A loudspeaker has to be held against a grille in a housing's side wall. Datum: the grille's centre line and the plane of two mounting posts; x toward the wall, y sideways, z up; mm.

- Posts: 7.4 across, ending at x = 0, at (y, z) = (±37, -7.5), for thread-forming screws 2.9 x 9.5 with heads of 5.5.
- Speaker: 36 across, front at x = 9.7, rim 1.2 thick, body behind it up to 31 across, back at x = 4.2. It is glued in. Its two leads leave at z = -11.
- Wall: inner face at x = 12.5. A foam ring between speaker and wall is squeezed from 4 to 2.8 and pushes back on the speaker.
- Other parts lie 2 behind the post plane, and 23 above the centre (13 where y is beyond ±24, 10 beyond ±40, 3.5 beyond ±46).
- Sound from the speaker's back should stay away from its front.
- Indoors; one in each of 50,000 devices a year.

The foam pushes the speaker away from the wall, so it needs a firm seat all round and a stiff way to the posts. A cup with two arms does this as one ABS moulding, all formed from one side.

The seat is a ledge at x = 8.5, about 1.2 mm wide, which puts the speaker's front at 9.7. A rim 2.2 mm high and 36.2 mm wide centres it for gluing and ends 1.8 mm short of the wall.

Below the ledge the cup is 33.6 mm wide, clear of the speaker's body. Its floor is 2 mm thick and closes the back, apart from a 4 mm hole behind the terminals for the leads.

The arms are 11 mm wide and 2.4 mm thick. They run to the posts a little below the centre and lie flat on them, so nothing reaches behind the post plane. The cup's radius of about 20 mm stays under the parts above.

The model, in CadQuery:

```python
"""Speaker holder. A cup on two arms, with the speaker's seat and a hole for its leads.

Here x runs sideways, y up and z toward the wall (y, z and x in the text above), from the posts' plane on the grille's centre line.
GRILLE_Z, SPEAKER_POSTS, HOLDER_X and SPEAKER_X count from the device's own origin.
"""

import math
import cadquery as cq

DRAFT = 1
WALL = 2
BIG_CLEAR = 3.2
GRILLE_Z = 127
SPEAKER_POSTS = [(-37, 119.5), (37, 119.5)]
POST_D = 7.4
HOLDER_X, HOLDER_T, SPEAKER_X = 47, 2.4, 56.7
SPK_D = 36
SPK_RIM_H = 0.7
SPK_FLOOR = 29
SPK_CUP = 16


def lean(height, draft=DRAFT):
    return abs(height) * math.tan(math.radians(draft))


seat, r = SPEAKER_X - SPK_RIM_H - 0.5 - HOLDER_X, SPK_D / 2
top = seat + 2.2
ears = [(y, z - GRILLE_Z) for y, z in SPEAKER_POSTS]

holder = (
    cq.Workplane("XZ")
    .polyline([(0, 0), (r + 1.6 + lean(top), 0), (r + 1.6, top), (0, top)])
    .close()
    .revolve(360, (0, 0), (0, 1))
)
for y, z in ears:
    arm = (
        cq.Workplane("XY")
        .pushPoints([(y / 2, z / 2)])
        .slot2D(math.hypot(y, z) + POST_D + 3.6, POST_D + 3.6, math.degrees(math.atan2(z, y)))
        .extrude(HOLDER_T)
    )
    holder = holder.union(arm)

pocket = (
    cq.Workplane("XZ")
    .polyline([
        (0, WALL),
        (r - 1.2, WALL),
        (r - 1.2 + lean(seat - WALL), seat),
        (r + 0.1, seat),
        (r + 0.1 + lean(top - seat), top),
        (0, top),
    ])
    .close()
    .revolve(360, (0, 0), (0, 1))
)
screws = cq.Workplane("XY").pushPoints(ears).circle(BIG_CLEAR / 2).extrude(HOLDER_T)
leads = cq.Workplane("XY").center(0, -(SPK_FLOOR + SPK_CUP) / 4).circle(2).extrude(WALL)

result = holder.cut(pocket).cut(screws).cut(leads)
```
